An electromagnet picks up steel plates and must yield upward without turning. This part joins the magnet to its guides.

- Magnet below: 35 mm diameter, one central M6 thread, 12 mm deep.
- Two hardened guide stems, 6 mm diameter, rise from this part 14 mm either side of the centre. They must be square to it and never loosen.
- A coil spring, 16 mm outside and 13.8 mm inside, presses on the middle of the top face.
- The part moves 10 mm up and down inside a round pocket, 41 mm in diameter and 16.35 mm deep. At the top of its travel it meets the pocket's roof.
- Load: a 2 kg plate, with about 100 N sideways in an emergency stop.
- Three a machine, 180 a year.

One magnet screw, two stems and a spring all act on the same small plate. It is S235, 6.35 mm thick, laser cut to a 40 by 22 mm shape with round ends. That leaves 0.5 mm to the pocket at each end, and 3 mm of steel beyond each stem hole.

The stem holes are bored to 5.98 mm for a press fit. All holes are made in one set-up on the mill, because the stems bind in their guides if their spacing or squareness is off.

The magnet's M6 screw is countersunk. Its head, 13.4 mm across, lies flush inside the spring's 13.8 mm, so the spring sits on flat steel. With 6.35 mm of pocket depth taken by the plate, exactly 10 mm of travel remains. Zinc plating protects it.

The part in FreeCAD (millimetres):

```python
"""Magnet carrier."""

import FreeCAD as App
import Part
from FreeCAD import Vector

P6 = 6.35
CLEAR = {3: 3.4, 4: 4.5, 5: 5.5, 6: 6.6, 8: 9, 10: 11}
LEAD_IN = 0.5
DOWEL_SEAT = 5.98


def grid(us, vs):
    return [(u, v) for u in us for v in vs]


def pair(half, middle=0):
    return (middle - half, middle + half)


STEMS = grid(pair(14), [0])
CARRIER_L = 40
CARRIER_W = 22


def top(z, points):
    return [Vector(x, y, z) for x, y in points]


def bore(body, places, d, depth):
    for p in places:
        body = body.cut(Part.makeCylinder(d / 2, depth, p - Vector(0, 0, depth)))
    return body


def seat(body, places, d, depth):
    """A bore that fits, with its lead-in."""
    body = bore(body, places, d, depth)
    for p in places:
        body = body.cut(
            Part.makeCone(d / 2, d / 2 + LEAD_IN, LEAD_IN, p - Vector(0, 0, LEAD_IN))
        )
    return body


def clear(body, places, m, depth):
    return bore(body, places, CLEAR[m], depth)


def sunk(body, places, m, depth):
    """For ISO 10642 heads."""
    body = clear(body, places, m, depth)
    for p in places:
        body = body.cut(
            Part.makeCone(m / 2, 1.12 * m, 0.62 * m, p - Vector(0, 0, 0.62 * m))
        )
    return body


r = CARRIER_W / 2
x = CARRIER_L / 2 - r
outline = Part.Wire([
    Part.LineSegment(Vector(-x, -r, 0), Vector(x, -r, 0)).toShape(),
    Part.Arc(Vector(x, -r, 0), Vector(x + r, 0, 0), Vector(x, r, 0)).toShape(),
    Part.LineSegment(Vector(x, r, 0), Vector(-x, r, 0)).toShape(),
    Part.Arc(Vector(-x, r, 0), Vector(-x - r, 0, 0), Vector(-x, -r, 0)).toShape(),
])
part = Part.Face(outline).extrude(Vector(0, 0, P6))
part = seat(part, top(P6, STEMS), DOWEL_SEAT, P6)
part = sunk(part, top(P6, [(0, 0)]), 6, P6)

result = part.removeSplitter()
Part.show(result)
```
